In a grid whose pitch closes to 23 mm both ways, each tool stands on a carrier that slides on four crossed 12 mm chromed shafts. Below the tool's seating face, the shafts running front to rear are centred at 38 and 89 mm and those running left to right at 23 and 75 mm; the latter are driven at both ends and the former at one end only, and their heights vary by a tenth or two as they sag. The tool holder has a 9 mm spigot 2 mm long and a 10 mm M5 stud and brings 30 g; the hall is at 18 to 28 °C, greasing 4,680 carriers a year is out of the question, and so is a bush in every hole.

Acetal slides dry on chrome, so shaft and carrier need nothing between them. I saw it from 20 mm square bar, which leaves 3 mm between neighbours, and mill the openings.

Four round bores would bind at the first height error. Only the shaft at 38 mm gets one, reamed to 12.03 mm, and the block hangs there. Its weight then rubs along that shaft, and the shafts driven at both ends do the pushing.

The other three run in upright slots 12.03 mm wide, with at least 0.4 mm above the shaft and 0.2 mm below. Over 51 mm, 10 K of warming adds 0.06 mm, so the room suffices. One slot rises 21 mm above its shaft for lightness, and the lowest opens at the foot, 95 mm down.

The hole drilled for the M5 thread stops 1.7 mm above the top slot. The thinnest web, between the two lowest slots, is 1.4 mm, enough for this load.

The model, in build123d:

```python
"""Tool block. Hangs on the upper column shaft (along Y) by its one round bore, so that the rows, which are driven at both ends, take the
friction of its weight. The other three shafts run in upright slots, so that neither the acetal's growth with heat nor the
shafts' heights can bind it. Z = 0 lies 82 mm below the tool's seating face."""

import math
from build123d import *

BLOCK_W, BLOCK_H, BLOCK_TOP = 20, 95, 130
TOOL_PILOT_D, TOOL_PILOT_DEPTH = 9, 2.5
TOOL_THREAD, TOOL_THREAD_DEPTH = 5, 12.5  # 10 of M5 thread for a cup holder with its own side port
SHAFT_D = 12
GUIDE_BORE = 12.03
FLOAT_UNDER, FLOAT_OVER = 0.2, 0.4  # room at a shaft in a block's slot; more above, since the block sinks with its column
WINDOW_RISE = 21  # one slot rises further, for lightness
COLUMN_LEVELS, ROW_LEVELS = (44, -7), (59, 7)  # upper and lower shaft, above Z = 0
COLUMN_SLOTS = [(COLUMN_LEVELS[1] - SHAFT_D, COLUMN_LEVELS[1] + FLOAT_OVER)]
ROW_SLOTS = [(ROW_LEVELS[0] - FLOAT_UNDER, ROW_LEVELS[0] + FLOAT_OVER), (ROW_LEVELS[1] - FLOAT_UNDER, ROW_LEVELS[1] + WINDOW_RISE)]
LEAD_IN = 0.5
PITCH = {3: 0.5, 4: 0.7, 5: 0.8, 6: 1, 12: 1, 15: 1}
TAP_DRILL = {3: 2.5, 4: 3.3, 5: 4.2, 6: 5, 12: 11}
DRILL_POINT = 140
TAP_ROOM, SHORT_TAP_ROOM = 3, 2  # pitches drilled past a blind thread; the shorter over a thin floor
BASE_T = 10
UNIT_H = 76
AXIS_Z = BASE_T + UNIT_H / 2
HANGING = (Align.CENTER, Align.CENTER, Align.MAX)


def facing(point, normal):
    """A place on a face, with Z pointing out of the metal."""
    return Plane(origin=point, z_dir=normal).location


def drill(points, normal, d, depth, pointed=False):
    """Holes in the part being built; a blind one ends in the drill's point."""
    with Locations(*[facing(p, normal) for p in points]):
        Cylinder(d / 2, depth, align=HANGING, mode=Mode.SUBTRACT)
        if pointed:
            with Locations((0, 0, -depth)):
                Cone(0, d / 2, d / 2 / math.tan(math.radians(DRILL_POINT / 2)), align=HANGING, mode=Mode.SUBTRACT)


def tap_blind(points, normal, size, depth, room=TAP_ROOM):
    """Blind threads, drilled some pitches deeper."""
    drill(points, normal, TAP_DRILL[size], depth + room * PITCH[size], pointed=True)
    drill(points, normal, size, depth)


def lead_in(points, normal, d):
    """Chamfers on the mouths of bores."""
    with Locations(*[facing(p, normal) for p in points]):
        Cone(d / 2 - LEAD_IN, d / 2 + LEAD_IN, 2 * LEAD_IN, align=HANGING, mode=Mode.SUBTRACT)


REAR = (0, 1, 0)
FRONT = (0, -1, 0)
UP = (0, 0, 1)

top = BLOCK_TOP - AXIS_Z
with BuildPart() as block:
    with Locations((0, 0, top)):
        Box(BLOCK_W, BLOCK_W, BLOCK_H, align=HANGING)
    for plane, slots in ((Plane.XZ, COLUMN_SLOTS), (Plane.YZ, ROW_SLOTS)):
        for low, high in slots:
            with BuildSketch(plane):
                SlotCenterPoint((0, (low + high) / 2), (0, high), GUIDE_BORE)
            extrude(amount=BLOCK_W / 2, both=True, mode=Mode.SUBTRACT)
            for side in (-1, 1):
                with BuildSketch(plane.offset(side * BLOCK_W / 2)):
                    SlotCenterPoint((0, (low + high) / 2), (0, high), GUIDE_BORE + 2 * LEAD_IN)
                extrude(amount=-side * 2 * LEAD_IN, taper=45, mode=Mode.SUBTRACT)
    for way in (FRONT, REAR):
        mouth = [Vector(way) * BLOCK_W / 2 + Vector(0, 0, COLUMN_LEVELS[0])]
        lead_in(mouth, way, GUIDE_BORE)
    drill(mouth, way, GUIDE_BORE, BLOCK_W)
    tap_blind([(0, 0, top)], UP, TOOL_THREAD, TOOL_THREAD_DEPTH, SHORT_TAP_ROOM)
    drill([(0, 0, top)], UP, TOOL_PILOT_D, TOOL_PILOT_DEPTH)
    lead_in([(0, 0, top)], UP, TOOL_PILOT_D)

result = block.part
```
